A drive chain in a small crawler has to be closed with 0.65 mm of slack in its loop. Your part takes up that slack and later wear by lifting the upper run. Zero is the mounting pad under one axle; x runs along the chain, y across, z up.

The chain is ISO 04C, with plates 5.8 mm high and 6.6 mm across the pair. It is centred at y = 42.6 and joins two 17-tooth sprockets (pitch radius 17.3) whose axles are 187 mm apart, at z = 18. It pulls with up to 180 N at 0.13 m/s, in grease.

A bracket offers a wall at y = 30, a shelf at z = 8 out to y = 38, and an upright 4 mm dowel at x = 23.5, y = 34.2, ending at z = 30. A tray covers everything inside y = 37.5 at z = 34. The hull's wall is at y = 47.5. Adjustment is from above. Make 80 a year.

Acetal runs quietly on steel plates, and at 80 a year it is milled from bar.

The crown stands 27.25 mm from the axle. To use up 0.65 mm there, the chain must rise √(2 × 0.65 × 27.25 × 159.75 / 187) = 5.5 mm. The crown's radius is 14.4 mm, the sprocket's pitch radius less half a plate, so the chain bends no more sharply than on the sprocket. At 7.8 mm wide it carries both rows of plates.

At 180 N the bend in the chain presses down with about 180 × 0.24 = 43 N. On a worn chain, with the shoe 7 mm higher and the chain 12.5 mm up in all, this grows to 180 × (12.5 / 30.0 + 12.5 / 160.2) = 89 N. An M4 set screw through the shoe stands on the shelf and carries this: over 11 mm of thread, the shear in the acetal is about 89 / (π × 4 × 11 / 2) = 1.3 MPa. The dowel, in a 4.1 mm hole, keeps the shoe upright, and the bracket's wall, 0.2 mm away, stops it from turning.

Beside the crown the block is cut down to z = 25. It can then rise 7 mm more as the chain wears and still pass 2 mm under the tray. The set screw, at y = 34.2, lies under the tray too, so the tray has to come off before a key can turn it from above.

The model, in build123d:

```python
"""Chain shoe. Lifts the chain's upper run; it slides on a dowel, and a set screw jacks it up by 7 more as the chain wears. The origin is the brief's zero, on the mounting pad."""

import math
from build123d import *

TYRE_R = 44
CHAIN_PITCH = 6.35
CHAIN_LINKS = 76
LINK_R = 2.9
SPROCKET_TEETH = 17
SPROCKET_R = CHAIN_PITCH / 2 / math.sin(math.pi / SPROCKET_TEETH)
MOTOR_FACE = 35
PAD_Z = 26
FOOT_X = 19.5
SHOE_X = (FOOT_X + MOTOR_FACE) / 2
SHOE_L = 15
SHOE_Y = (30.2, 38.2, 46)
SHOE_Z = (14, 25)
SHOE_PIN = (23.5, 34.2)
SHOE_JACK = (31, 34.2)
SHOE_PIN_D = 4
FOUR_BASE = 187
CHAIN_SLACK = (CHAIN_LINKS - SPROCKET_TEETH) * CHAIN_PITCH - 2 * FOUR_BASE  # lets the chain be closed; the shoe then takes it up
SHOE_LIFT = math.sqrt(2 * CHAIN_SLACK * SHOE_X * (FOUR_BASE - SHOE_X) / FOUR_BASE)


def section(*corners):
    """A half section to revolve about z, from (r, z) corners; a third number chamfers that corner."""
    points = []
    for k, corner in enumerate(corners):
        here = Vector(corner[0], 0, corner[1])
        if len(corner) == 2:
            points.append(here)
        else:
            points += [here + (Vector(n[0], 0, n[1]) - here).normalized() * corner[2] for n in (corners[k - 1], corners[(k + 1) % len(corners)])]
    return Face(Wire.make_polygon(points))


def turned(*corners):
    return Solid.revolve(section(*corners), 360, Axis.Z)


def plain_hole(d, depth):
    return turned((0, 0), (d / 2, 0), (d / 2, -depth), (0, -depth))


def cut(tool, plane, spots=((0, 0),)):
    """Takes the tool out of the piece being built, at each spot of the plane."""
    add([plane.location * Pos(*spot) * tool for spot in spots], mode=Mode.SUBTRACT)


def above(z):
    return Plane.XY.offset(z)


def slab(x0, x1, y0, y1, z, radius=0):
    with BuildSketch(above(z)) as sketch:
        with Locations(((x0 + x1) / 2, (y0 + y1) / 2)):
            RectangleRounded(abs(x1 - x0), abs(y1 - y0), radius) if radius else Rectangle(abs(x1 - x0), abs(y1 - y0))
    return sketch.sketch


(inner, step, outer), (bottom, top), crown_r = SHOE_Y, SHOE_Z, SPROCKET_R - LINK_R
crown_z = TYRE_R - PAD_Z + SHOE_LIFT
with BuildPart() as shoe:
    with BuildSketch(Plane.XZ.offset(-outer)):
        with Locations((SHOE_X, crown_z)):
            Circle(crown_r)
        with Locations((SHOE_X, bottom)):
            Rectangle(SHOE_L, 2 * crown_r, align=(Align.CENTER, Align.MIN), mode=Mode.INTERSECT)
    extrude(amount=outer - inner)
    extrude(slab(0, 2 * SHOE_X, inner, step, top), crown_r, mode=Mode.SUBTRACT)
    cut(plain_hole(SHOE_PIN_D + 0.1, top - bottom), above(top), [SHOE_PIN])
    cut(plain_hole(4, top - bottom), above(top), [SHOE_JACK])

result = shoe.part
```
